This is the outer part of a thumb button on a bench dispenser. It joins a stem below to a separate thumb pad above. Heights count from the stem's shoulder.

- Stem: shoulder 12.7 mm across at 0; spigot 11 mm across and 6 mm high, with a flat 5 mm from the axis. Two opposite spring fingers carry barbs, 11.9 mm across, that catch from 6 mm upward; the fingers end at 7.85 mm.
- Thumb pad: 19.2 mm across, seated at 8 mm, with a ring 16.7 mm outside and 14.4 mm inside that hangs 2.5 mm down.
- The button is pushed with up to 60 N, and is pulled off by gloved fingers for service.
- 10,000 a year, wiped with mild detergent.

For a visible piece that is handled and wiped, moulded ABS is enough. A central hub, 6 mm high, drops over the spigot; the stem's barbs snap over its top face and let go at a firm pull. Its socket is 11.2 mm across, with a flat 5.1 mm from the axis, so the button cannot turn on the stem. The push goes into the shoulder over a ring of about 28 mm², about 2.1 MPa at 60 N, which ABS bears easily.

A groove separates the hub from the outer wall. It avoids a thick lump that would sink, and it takes the pad's ring: the bore is 16.8 mm across and 2.8 mm deep, so the pad seats on the rim and not on the groove.

The outside is widest at half height, 20.5 mm, and tapers both ways, so the mould parts there. Above that waist 36 flutes give gloved fingers a hold.

CAD program (build123d, mm):

```python
"""Button rim."""

from math import radians, tan
from build123d import *

DRAFT = 0.6
SPIGOT_R = 5.5
SPIGOT_FLAT = 5
SPIGOT_HEIGHT = 6
BUTTON_R = 10.25
BUTTON_HEIGHT = 8
BUTTON_BORE_R = 8.4
BUTTON_FLUTES = 36


def lean(length, angle=DRAFT):
    return length * tan(radians(angle))


UP = (Align.CENTER, Align.CENTER, Align.MIN)

waist, slope = BUTTON_HEIGHT / 2, 6
with BuildPart() as rim:
    with BuildSketch(Plane.XZ) as section:
        Polygon((0, 0), (8.7, 0), (BUTTON_R, waist), (BUTTON_R - lean(waist, slope), BUTTON_HEIGHT), (BUTTON_BORE_R, BUTTON_HEIGHT),
                (BUTTON_BORE_R, BUTTON_HEIGHT - 2.8), (8.2, 2), (7, 2), (6.7, SPIGOT_HEIGHT), (0, SPIGOT_HEIGHT), align=None)
        fillet(section.vertices().group_by(Axis.Y)[0].sort_by(Axis.X)[-1], 1.2)
    revolve()
    with BuildSketch():
        Circle(SPIGOT_R + 0.1)
        with Locations((SPIGOT_FLAT + 1.1, 0)):
            Rectangle(2, 8, mode=Mode.SUBTRACT)
    extrude(amount=SPIGOT_HEIGHT, taper=DRAFT, mode=Mode.SUBTRACT)
    with PolarLocations(BUTTON_R + 0.05, BUTTON_FLUTES, start_angle=180 / BUTTON_FLUTES):
        with Locations(Location((0, 0, waist + 0.4), (0, -slope, 0))):
            Cylinder(0.5, waist, align=UP, mode=Mode.SUBTRACT)

result = rim.part
```
